- Job: keeps a folded drone arm from swinging while the aircraft is carried or driven. The hinge bears the arm's weight.
- Grips a round tube, 45 mm across.
- Datum: centre of the clip's seat on the side frame. The tube runs parallel to the seat, 107.4 mm out from it and 69 mm to one side.
- Two M5 screws hold it, 28 mm apart along the tube's direction.
- The tube goes in and out by hand, straight away from the frame, at a pull of about 35 N.
- It must not scratch the tube.
- Outdoors, with crop chemicals and washing.
- 80,000 a year; one shape for all four arms.

A snap grip that opens thousands of times without marking the tube wants a tough, elastic material, so the clip is one TPU moulding with no separate spring or pad.

The jaws are 6 mm thick and 30 mm wide round a 45 mm seat. Their mouth is 36 mm, so each jaw must spring 4.5 mm to pass the tube. That grip should give the 35 N pull, which is to be tested. Round lips lead the tube in.

A pull of 35 N does not hold the arms for carrying and driving. A front arm has about 3 kg, centred about 0.5 m from its hinge, and the clip grips it 0.156 m from the hinge. It comes out at 35 x 0.156 / (3 x 0.5) = 3.6 m/s² sideways, which is 0.37 g, or when the aircraft tips 22° to that side; 1 g would take 94 N. A rear arm has about 3.5 kg, centred about 0.52 m from its hinge, and is gripped at 0.24 m; it comes out at 35 x 0.24 / (3.5 x 0.52) = 4.6 m/s², which is 0.47 g. The hand pull stays, so two straps hold the arms for carrying and driving, one round both front arms and one round both rear arms. The aircraft doesn't have them yet, so they are asked of its designer: webbing 25 mm wide and 2 m long, each with a buckle. They go round the arms' speed controllers, because near the motors they would press on leads and hoses. The front strap runs over the tank, ahead of the filler cap and about 0.35 m from the hinges, where 1 g pulls with 3 x 9.81 x 0.5 / 0.35 = 42 N an arm. The rear strap runs under the battery, about 0.41 m from the hinges, where 1 g pulls with 3.5 x 9.81 x 0.52 / 0.41 = 44 N an arm. The clips alone hold the arms only while the straps are put on, and their shape needs no change for them.

The seat is far from the tube, so the stem is 16 mm wide and tapers from the foot to the jaws. It is hollowed from both sides to a 4 mm web with a rim, which keeps it stiff without a thick section that would sink. The foot is 44 x 40 mm and 5 mm thick. The tool opens along the tube's axis, so the hooked jaws need no slide; one slide forms the foot's seat and screw holes.

CAD program (FreeCAD, mm):

```python
"""Storage clip. Hard polyurethane: the folded arm's tube springs its jaws apart, and comes out at a pull of 35 N."""

import math
import FreeCAD as App
import Part
from FreeCAD import Vector

TUBE_D = 45
CLIP_W, CLIP_T, CLIP_MOUTH = 30, 6, 36  # jaws that hold a folded arm
CLIP_REACH, CLIP_RISE, CLIP_FOOT, CLIP_SCREWS = 107.4, 69, (44, 40, 5), [(14, 0), (-14, 0)]  # from its foot on the side frame to the tube's axis


def outline(points, x, radius=0, inset=0):
    """Wire through counterclockwise (y, z) points at x, its corners rounded and then its sides moved inward."""
    corners = [Vector(x, y, z) for y, z in points]
    inward = [Vector(1, 0, 0).cross(b - a).normalize() for a, b in zip(corners, corners[1:] + corners[:1])]
    bends = []
    for i, corner in enumerate(corners):
        before, after = inward[i - 1], inward[i]
        diagonal = (before + after) * (1 / (1 + before.dot(after)))
        if radius:
            centre = corner + diagonal * radius
            middle = (before + after).normalize()
            bends.append([centre - normal * (radius - inset) for normal in (before, middle, after)])
        else:
            bends.append([corner + diagonal * inset])
    edges = []
    for bend, following in zip(bends, bends[1:] + bends[:1]):
        if radius:
            edges.append(Part.Arc(*bend).toShape())
        edges.append(Part.LineSegment(bend[-1], following[0]).toShape())
    return Part.Wire(edges)


def draw(points, x0, x1, taper, radius=0):
    """Extrudes an outline from x0 to x1; it narrows toward x1."""
    inset = abs(x1 - x0) * math.tan(math.radians(taper))
    return Part.makeLoft([outline(points, x0, radius), outline(points, x1, radius, inset)], True, True)


def post(base, d, run, taper):
    """Round boss or hole, d across at its base."""
    r0, r1 = d / 2, d / 2 - run.Length * math.tan(math.radians(taper))
    return Part.makeCone(r0, r1, run.Length, base, run)


(length, width, thick), r, lip = CLIP_FOOT, TUBE_D / 2, (CLIP_MOUTH + CLIP_T) / 2 + 0.5
mouth = math.sqrt((r + CLIP_T / 2 + 1) ** 2 - lip ** 2)
axis, out = Vector(0, CLIP_RISE, CLIP_REACH), Vector(CLIP_W / 2, 0, 0)

# one half, from the middle plane outward
half = draw([(-18, 1), (18, 1), (CLIP_RISE + 6, CLIP_REACH - r), (CLIP_RISE - r + 3, CLIP_REACH - 9)], 0, 8, 1)
half = half.cut(draw([(-10.5, thick), (15.5, thick), (CLIP_RISE - 3, CLIP_REACH - 29), (CLIP_RISE - 21, CLIP_REACH - 20)], 8, 2, 2, 2))
half = half.fuse(draw([(-width / 2, -thick), (width / 2, -thick), (width / 2, thick), (-width / 2, thick)], 0, length / 2, 0.6, 2))
half = half.fuse(post(axis, TUBE_D + 2 * CLIP_T, out, 0.6))
half = half.cut(post(axis + out, TUBE_D, out * -1, 0.6))
opening = [(0, 0), (2 * lip, 2 * mouth), (-2 * lip, 2 * mouth)]
half = half.cut(draw([(CLIP_RISE + y, CLIP_REACH + z) for y, z in opening], CLIP_W / 2, 0, 0.6))
for y in (lip, -lip):
    half = half.fuse(post(axis + Vector(0, y, mouth), CLIP_T + 1, out, 0.6))  # round lips lead the tube in

clip = half.fuse(half.mirror(Vector(0, 0, 0), Vector(1, 0, 0)))
clip = clip.cut(Part.makeBox(2 * length, 2 * width, 2 * thick, Vector(-length, -width, -2 * thick)))
for x, y in CLIP_SCREWS:
    clip = clip.cut(post(Vector(x, y, 0), 5.5, Vector(0, 0, thick), 0.6))

result = clip.removeSplitter()
Part.show(result)
```
